Three ropes run over a pulley at the top of a measuring column, from the probe's saddle in front to a counterweight behind. If saddle or weight is held up, the ropes go slack. This part must keep them in their grooves. Positions are from the pulley's axis.

- Ropes: 4 mm thick, 17 mm apart, centred on a radius of 90 mm. The pulley's rim is 184 mm across.
- The ropes hang straight down in front and behind, and must run free in normal use.
- The pulley's bracket has a flat top 102 mm below the axis, with two M6 threads 24 mm apart, 124 mm behind it. A slot for the ropes opens this top from 77 to 103 mm behind.
- Only a slack rope ever touches the part.
- Yearly need: 40.

A slack rope can only climb out if there is a gap as wide as itself. So the guard is a strip that follows the pulley from the rear, over the top and down past the axis in front, with its flats 94 mm from the axis. That is 2 mm off the rim and the ropes, half a rope's thickness.

The strip is 3 mm steel sheet, cut by laser, folded five times and zinc plated. Four 45° bends stand in for a curve, which a press brake makes without a rolling tool. The gap opens to about 9.5 mm at these bends, but the five flats hold each rope down at places 45° apart.

The fifth flat, in front, runs 50 mm straight down and ends 11 mm below the axis, just past the point where the ropes leave the pulley. Without it the strip ends 39 mm above the axis. Over the last 33° of the rim the gap is then wider than a rope, so one that goes slack in front can lift out there. As the front flat is upright and also 94 mm from the axis, the guard still drops over the pulley from above.

At 44 mm wide it covers the outer ropes by 3 mm. The last bend, 90°, makes a 46 mm foot. It starts over the rope slot and puts both screws 21 mm behind it, in solid metal.

CAD program (FreeCAD, mm):

```python
"""Rope guard. It stands closer to the pulley than a rope is thick, so that a slack rope stays in its groove."""

import math
import FreeCAD as App
import Part
from FreeCAD import Vector

SPOT_FACE = 2
PULLEY_D = 180
PULLEY_RISE = 120
ROPE_D = 4
GUARD_W = 44
GUARD_GAP = 2
GUARD_FOOT = 46
GUARD_FRONT = 50  # the front flat, down past the pulley's axis
BRACKET_T = 3
PULLEY_BRACKET_GRIP = 16
CLEARANCE = {6: 6.6}
RIGHT = Vector(1, 0, 0)


def left_of(a, b):
    return RIGHT.cross(b - a).normalize()


def folded(points, width, thickness):
    """Sheet that follows the points, with the metal to their left and an inside radius of one thickness at each corner."""
    face = [Vector(0, y, z) for y, z in points]
    normals = [left_of(a, b) for a, b in zip(face, face[1:])]
    back = [p + (m + n) * (thickness / (1 + m.dot(n))) for p, m, n in zip(face, normals[:1] + normals, normals + normals[-1:])]
    section = Part.Face(Part.makePolygon(face + back[::-1] + face[:1]))
    section.translate(RIGHT * (-width / 2))
    sheet = section.extrude(RIGHT * width)

    inner, outer = [], []
    for k in range(1, len(face) - 1):
        turns_left = normals[k - 1].cross(normals[k]).x > 0
        outer.append(face[k] if turns_left else back[k])
        inner.append(back[k] if turns_left else face[k])
    for corners, radius in ((inner, thickness), (outer, 2 * thickness)):
        edges = [e for e in sheet.Edges if any(e.CenterOfMass.distanceToPoint(p) < 0.01 for p in corners)]
        sheet = sheet.makeFillet(radius, edges)
    return sheet


# Pulley axis, seen from the guard's foot
y = -(PULLEY_D / 2 + ROPE_D / 2 + GUARD_GAP)
z = PULLEY_RISE - PULLEY_BRACKET_GRIP - SPOT_FACE
reach, side = -y, -y * math.tan(math.pi / 8)
guard = folded([(y - reach, z + side - GUARD_FRONT), (y - reach, z + side), (y - side, z + reach), (y + side, z + reach),
                (0, z + side), (0, 0), (GUARD_FOOT, 0)], GUARD_W, BRACKET_T)
holes = [Part.makeCylinder(CLEARANCE[6] / 2, BRACKET_T, Vector(x, 30, 0)) for x in (-12, 12)]

result = guard.cut(holes)
Part.show(result)
```
